This lid closes the battery hatch on top of a survey drone, comes off at every battery change, and is needed 200 times a year. Taking the hatch's gasket seat as zero height, it presses on a foam ring 9 mm wide and 370 mm across, squeezed to 2.7 mm, inside a recess of 185.6 mm radius that opens 6° upward, and it continues the body's dome, a sphere of 405 mm radius with its top at 54 mm. Two opposite catch plates, each pulled with 200 N outward along the dome's slope of 25.5°, have two M2.5 screws 8.5 mm apart at 174 mm from the centre; below lie strapped batteries up to 7 mm high within 139 mm of the centre and a satellite receiver up to 3 mm high within 159 mm, which must hear its signals through the lid in rain and sun.

Satellite signals rule out metal and carbon, so the lid is polycarbonate, which also survives being dropped. A shallow dome is easy to draw from sheet, and the paint keeps sunlight off it.

The skin is 1.7 mm thick. The outside is the given sphere, so the lid lies flush and clears the batteries and receiver easily. Its edge turns down into a short skirt of 370 mm diameter that narrows 6° upward. This releases it from the forming tool and leaves about 0.9 mm to the recess at the foot. The skirt's trimmed edge presses into the foam near its outer side. The catches pull along the slope, so they press down with 2 × 200 × sin 25.5° = 172 N over a rim of about 1,160 mm, or 0.15 N for each millimetre.

A 3 mm rounding joins dome and skirt. Four 2.7 mm holes, square to the dome, take the catch screws.

The part in CadQuery (millimetres):

```python
"""Lid. The hatch's gasket seat lies at z = 62 (REBATE_Z), not at z = 0."""

import math
import cadquery as cq

M25_CLEAR = 2.7
BEDDING = 0.15
SKIN = 1.7
CROWN = 116
CROWN_R = 405
LID_R = 185
LID_EDGE = 3
LID_DRAFT = 6
REBATE_Z = 62
GASKET_T = 4
GASKET_SQUEEZE = 1.3
LATCH_SLOPE = 25.5
CATCH_HX = 6
CATCH_PITCH = 8.5


def tan(a):
    return math.tan(math.radians(a))


CATCH_SEAT = (
    cq.Location((0, 0, CROWN - CROWN_R))
    * cq.Location((0, 0, 0), (0, 1, 0), -LATCH_SLOPE)
    * cq.Location((-CATCH_HX, 0, CROWN_R + BEDDING))
)  # bedded in silicone, which seals its screw holes
CATCH_SCREWS = [(CATCH_HX, s * CATCH_PITCH / 2) for s in (1, -1)]


def lid_dome(inset=0, below=0):
    """The lid's outer form, with its skirt; below lengthens the skirt."""
    foot, rim = REBATE_Z + GASKET_T - GASKET_SQUEEZE, LID_R - inset
    cone = cq.Solid.makeCone(
        rim + below * tan(LID_DRAFT),
        rim - CROWN * tan(LID_DRAFT),
        CROWN + below,
        pnt=cq.Vector(0, 0, foot - below),
    )
    ball = cq.Workplane("YZ", origin=(0, 0, CROWN - CROWN_R)).sphere(CROWN_R - inset)
    return cq.Workplane(obj=cone).intersect(ball).edges(">Z").fillet(LID_EDGE - inset)


screw_holes = (
    cq.Workplane(cq.Plane(CATCH_SEAT))
    .pushPoints(CATCH_SCREWS)
    .circle(M25_CLEAR / 2)
    .extrude(2 * SKIN, both=True)
)

lid = (
    lid_dome()
    .cut(lid_dome(SKIN, 1))
    .cut(screw_holes)
    .cut(screw_holes.rotate((0, 0, 0), (0, 0, 1), 180))
)

result = lid
```
